Before a combat robot's power link is touched, its weapon must be blocked by hand. This part does that and is pulled out upward in the arena.

- It goes down through a 3 mm hole in a 1.5 mm polycarbonate deck. Datum: the deck's top face.
- Below, a weapon disc has a 3.4 mm hole through a 0.8 mm web, from 9 to 9.8 mm under the datum, 15.5 mm from the spin axis.
- The motor can turn the disc with 0.022 N m at most.
- It must stay in while the robot is carried, with no separate catch.
- The motor can stands beside it, its surface 5.3 mm from the hole's centre, 32 mm high.
- The chassis' side wall stands on another side, its inner face 7.2 mm from the hole's centre, 22.4 mm high there.
- Used with fingers. One a year.

A slow taper holds by itself, so the pin narrows at 1 in 50 and sticks in the deck's hole where it reaches 3 mm. A hole drilled 0.1 mm large lets it sink another 5 mm, so the taper runs on for 6 mm above the deck.

A hole 0.1 mm tight is worse: it holds the pin 5 mm higher, the point stops 7 mm down, 2 mm short of the disc, and the weapon is not locked. So the hole is fitted to the pin: before first use it is eased, little by little, until at most 7 mm of taper shows above the deck. The point then reaches at least 11 mm down, through the web.

Below, it reaches 12 mm, past the disc's web, and is about 2.8 mm thick there, loose in the 3.4 mm hole. A 0.5 mm chamfer helps it find that hole.

The motor pushes it with 0.022 / 0.0155 = 1.4 N. About 8 mm below its support that makes roughly 4 MPa of bending, easy for acetal, which is also kind to the plastic deck.

The grip is 6 mm thick, 2.3 mm clear of the motor, and stands 37 mm up. It is simply the rod's own diameter; only the taper is turned.

Two fingers need that height. The side wall is 4.2 mm from the grip, too close for a fingertip, so the second finger must hold it above that wall. A grip 27 mm high would leave only 4.6 mm there, or none if the pin sinks 5 mm; 37 mm leaves 14.6 mm, and 9.6 mm with the pin sunk.

CAD program (FreeCAD, mm):

```python
"""Lock pin."""

import FreeCAD as App
import Part
from FreeCAD import Vector

LOCK_HOLE = 3  # in the plate, eased until at most 7 mm of taper shows above it
LOCK_TAPER, LOCK_BELOW, LOCK_ABOVE, LOCK_GRIP_D, LOCK_TOP, LOCK_CHAMFER = 1 / 50, 12, 6, 6, 37, 0.5  # lengths from the top of the plate


def lock_pin_profile():
    """(radius, z) from the point up to the grip; at z = 0 the taper fills the hole in the plate."""
    c, tip, root = LOCK_CHAMFER, (LOCK_HOLE - LOCK_TAPER * LOCK_BELOW) / 2, (LOCK_HOLE + LOCK_TAPER * LOCK_ABOVE) / 2
    return [(tip - c, -LOCK_BELOW), (tip + LOCK_TAPER * c / 2, c - LOCK_BELOW), (root, LOCK_ABOVE),
            (LOCK_GRIP_D / 2, LOCK_ABOVE + LOCK_GRIP_D / 2 - root)]


points = [(0, -LOCK_BELOW), *lock_pin_profile(), (LOCK_GRIP_D / 2, LOCK_TOP), (0, LOCK_TOP), (0, -LOCK_BELOW)]
profile = Part.Face(Part.makePolygon([Vector(r, 0, z) for r, z in points]))
pin = profile.revolve(Vector(0, 0, 0), Vector(0, 0, 1), 360)

result = pin
Part.show(result)
```
